- x from the chamber's middle, y back from the front frame's face, z from the bench (mm).
- Right side of a light-tight chamber; carries a drawer slide, a lamp and the door's sensor. Inner face x 158.
- Floor (top z 39), back (outer face y 296.5) and camera deck (top z 392.5) butt against it, with light-tight joints.
- Front frame: back face y 1.5; mouth to x 162, z 35 to 395. A finger recess begins at x 173.5.
- Base pan: top z 19.5; M4 screws from below at x 149, y 45 and 260.
- Slide: M4, z 67, y 25, 112, 242. Lamp: M3, z 344, y 95, 235. Sensor: M3, y 12, z 351, 373.
- Drawer out: about 20 N of its weight acts 145 ahead of the front slide screw, a hand's 20 N 225 ahead.
- Buffer spills; 800 a year.

With the drawer out, the front slide screw carries 40 + (20 × 145 + 20 × 225) / 217 = 74 N in the sheet's plane, which is little. Light and fixings shape the part: 1.5 mm DC01 steel, laser-cut, with two flanges, coated matt black.

The wall runs on past its neighbours, 7 mm above the deck and 5.5 mm behind the back. These lands give the welder an open corner outside the chamber for an unbroken seam.

The mouth is 4 mm wider than the chamber on this side. A front flange turns outward to x 168, overlaps the frame by 6 mm behind the mouth's edge and closes that gap. It stays 5.5 mm clear of the finger recess.

The bottom flange turns inward beneath the floor, so the screws to the base open no hole into the chamber.

All fixing holes are sized for clinch nuts, since 1.5 mm of sheet gives an M4 screw only two threads.

The part in CadQuery (millimetres):

```python
"""Right wall."""

import cadquery as cq

T = 1.5
BEND = 2 * T  # outside radius
CLINCH_M3 = 4.2
CLINCH_M4 = 5.4
BOTTOM = 18
BOX_X, BOX_BACK, FLOOR, CEILING = 158, 295, 39, 391
DECK = CEILING + T
LAND = 7
LAMP_Y = 165
LAMP_Z = 356
SENSOR_Y, SENSOR_Z = 12, 362
SLIDE_Y = 12
SLIDE_Z = 67
OUTER_HOLES = (13, 100, 230)
SIDES = (-1, 1)

BOX_SCREWS = [(BOX_X - 9, y) for y in (45, 260)]
SENSOR_SCREWS = [(SENSOR_Y, SENSOR_Z + s * 11) for s in SIDES]
LAMP_SCREWS = [(LAMP_Y + s * 70, LAMP_Z - 12) for s in SIDES]
OUTER_SCREWS = [(SLIDE_Y + y, SLIDE_Z) for y in OUTER_HOLES]


def bent(profile, length, axis, outside, inside):
    """Folded sheet: an L profile extruded, with its bend rounded at the two given points."""
    return (
        profile.extrude(length)
        .edges(axis)
        .edges(cq.selectors.NearestToPointSelector(outside))
        .fillet(BEND)
        .edges(axis)
        .edges(cq.selectors.NearestToPointSelector(inside))
        .fillet(BEND - T)
    )


def drill(plane, origin, points, d, depth=8):
    return cq.Workplane(plane, origin=origin).pushPoints(points).circle(d / 2).extrude(depth)


# upright sheet with its front flange
start, end = BOTTOM + T + BEND, DECK + LAND
middle = (start + end) / 2
upright = bent(
    cq.Workplane("XY", origin=(0, 0, start))
    .polyline([
        (BOX_X + 10, T),
        (BOX_X, T),
        (BOX_X, BOX_BACK + LAND),
        (BOX_X + T, BOX_BACK + LAND),
        (BOX_X + T, 2 * T),
        (BOX_X + 10, 2 * T),
    ])
    .close(),
    end - start,
    "|Z",
    (BOX_X, T, middle),
    (BOX_X + T, 2 * T, middle),
)

# bottom flange
start, end = 30, BOX_BACK - 20
middle = (start + end) / 2
flange = bent(
    cq.Workplane("XZ", origin=(0, start, 0))
    .polyline([
        (BOX_X, FLOOR),
        (BOX_X + T, FLOOR),
        (BOX_X + T, BOTTOM + T),
        (BOX_X - 18, BOTTOM + T),
        (BOX_X - 18, BOTTOM + 2 * T),
        (BOX_X, BOTTOM + 2 * T),
    ])
    .close(),
    start - end,
    "|Y",
    (BOX_X + T, middle, BOTTOM + T),
    (BOX_X, middle, BOTTOM + 2 * T),
)

result = (
    upright.union(flange)
    .cut(drill("XY", (0, 0, BOTTOM), BOX_SCREWS, CLINCH_M4))
    .cut(drill("YZ", (BOX_X - T, 0, 0), OUTER_SCREWS, CLINCH_M4))
    .cut(drill("YZ", (BOX_X - T, 0, 0), LAMP_SCREWS + SENSOR_SCREWS, CLINCH_M3))
)
```
